Something must keep an aluminium piston, 31.2 mm across, from rubbing in its 32 mm anodised bore. There is a groove for it round the piston's middle, 29 mm at the root and 8 mm wide. In the middle of that groove's floor a slot 4.2 mm wide holds two loose magnet halves, 28.5 mm across, which this part must also keep in.

The side load on it is 33 N with the rod out. It slides 25 mm each way, greased once for 5 million double strokes, at -10 to 70 °C. It need not seal. The yearly need is 50,000, and fitting should take no tool.

Acetal slides well on anodised aluminium with a little grease, and it moulds to size. The part is a plain band, 1.4 mm thick and 7.7 mm wide.

It is slit, because an uncut ring would have to stretch by 7.6% to pass over the piston. The 1.5 mm slit lets it be sprung open by hand, and leaves room for the plastic to grow when warm.

Inside, it fits the groove's 29 mm root. Outside, it is 31.8 mm across, 0.1 mm clear of the bore all round. When the piston leans to one side, the band touches first and the metal still stands about 0.3 mm off.

The load is small: 33 N on 31.8 x 7.7 mm is 0.13 MPa. The band covers the magnets' slot with 1.75 mm to spare on each side. The gate is on the edge opposite the slit, off the running face.

The part in FreeCAD (millimetres):

```python
"""Guide ring."""

import FreeCAD as App
import Part
from FreeCAD import Vector

GUIDE_ROOT_D = 29
GUIDE_D = 31.8
GUIDE_W = 7.7
GUIDE_GAP = 1.5


def ring(inner, outer, z, width):
    base = Vector(0, 0, z)
    return Part.makeCylinder(outer / 2, width, base).cut(
        Part.makeCylinder(inner / 2, width, base)
    )


bore = GUIDE_ROOT_D
outside = GUIDE_D
width = GUIDE_W
gap = GUIDE_GAP

band = ring(bore, outside, -width / 2, width).cut(
    Part.makeBox(
        bore, gap, width, Vector(-outside / 2 - bore / 2, -gap / 2, -width / 2)
    )
)

result = band
Part.show(result)
```
